- Two supports, 25 mm apart, hold a chain wheel under a lifter's chassis and wall in its chain.
- Datum: the wheel's axis, 106 mm above the ground.
- The wheel turns on a 15 mm pin. The chain reaches 31 mm from the axis and leaves backwards at 53° upwards; it pulls with 140 N on each side.
- A cross beam lies above: underside 39 mm up, from 7 mm ahead to 33 mm behind. A floor plate's underside is 89 mm up.
- The mast's aluminium rear wall, 4 mm thick, stands 39 mm up, from 7 to 11 mm ahead; up to 2.9 kN per support.
- Ahead of it two carriage webs, 30 mm apart inside, must stop at the same height with 2.65 kN in all.
- A 1.5 mm guard closes the edges on M4 screws: in front 16 mm up, and 105 mm along the slope.
- Keep 50 mm above the ground. 1,200 a year.

One plate can do all four jobs: bearing, wall, mast foot and stop. It is laser cut from 8 mm S235 and welded to beam and floor.

The edge stays 38 mm from the axis in front, below and along a 53° slope parallel to the chain. That leaves 7 mm round the chain and 68 mm above the ground. The top is stepped: 39 mm up under mast and beam, then 89 mm up to the floor behind the beam.

Eight millimetres leaves 2 mm each side of an M4 thread in the edge. It also puts 5.5 mm of plate under each carriage web. Under the mast's wall, 2.9 kN on 8 × 4 mm is 91 MPa, which the aluminium bears.

Welding pulls the plates slightly, so both 15 mm bores are reamed in line afterwards, and the guard's threads are tapped then too.

The part in OpenSCAD (millimetres):

```openscad
// Foot cheek. Carries the foot wheel's pin and walls in the chain under the chassis; the top carries the mast and stops the carriage.

$fn = 96;

BEAM_TUBE = [40, 50, 3];
FLOOR_Z = 200;
FLOOR_T = 5;
BEAM_Z = FLOOR_Z - FLOOR_T - BEAM_TUBE[1] / 2;
MAST_Z = BEAM_Z - BEAM_TUBE[1] / 2;
PIN_D = 15;
CHEEK_T = 8;
FOOT_WHEEL = [7, 106];
GUARD_R = 38;
GUARD_SLOPE = 53;
GUARD_SCREWS = [16, 105];
LEFT = 180;
CORNER_R = 4;
eps = 0.01;

// A place whose z axis points that way, an angle in the XY plane.
module at(place) {
    translate(place[0])
        rotate([0, 90, place[1]])
            children();
}

// Holes that go into the piece against each place's z axis.
module drill(d, depth, places) {
    for (place = places)
        at(place)
            translate([0, 0, -depth])
                cylinder(d = d, h = depth + eps);
}

// Points of an arc round c, from angle a to angle b.
function arc(c, r, a, b, steps = 24) =
    [for (i = [0 : steps])
        let (t = a + (b - a) * i / steps)
        c + r * [cos(t), sin(t)]];

RAMP = [cos(GUARD_SLOPE), sin(GUARD_SLOPE)];

// From the mast's foot round the foot wheel, r from its centre, and up beside the chain to the floor.
function guard_line(r) =
    let (
        top = MAST_Z - FOOT_WHEEL[1],
        floor_y = FLOOR_Z - FLOOR_T - FOOT_WHEEL[1],
        knee = r * tan(GUARD_SLOPE / 2)
    )
    [[-r, top], [-r, -r], [knee, -r], [knee + (floor_y + r) / tan(GUARD_SLOPE), floor_y]];

function guard_screws(r, z) =
    let (
        out = [RAMP[1], -RAMP[0]],
        on_ramp = out * r + RAMP * GUARD_SCREWS[1]
    )
    [[[-r, GUARD_SCREWS[0], z], LEFT], [[on_ramp[0], on_ramp[1], z], GUARD_SLOPE - 90]];

CHEEK_TAPS = [4, 12, guard_screws(GUARD_R, CHEEK_T / 2)];

module cheek() {
    line = guard_line(GUARD_R);
    front = line[0];
    toe = line[1];
    knee = line[2];
    end = line[3];
    beam = BEAM_TUBE[0] - FOOT_WHEEL[0];

    difference() {
        linear_extrude(CHEEK_T)
            polygon(concat(
                [front],
                arc(toe + [CORNER_R, CORNER_R], CORNER_R, 180, 270),
                arc(knee + [-CORNER_R * tan(GUARD_SLOPE / 2), CORNER_R], CORNER_R, -90, GUARD_SLOPE - 90),
                [end, [beam, end[1]], [beam, front[1]]]
            ));
        translate([0, 0, -eps])
            cylinder(d = PIN_D, h = CHEEK_T + 2 * eps);
        drill(CHEEK_TAPS[0], CHEEK_TAPS[1], CHEEK_TAPS[2]);
    }
}

cheek();
```
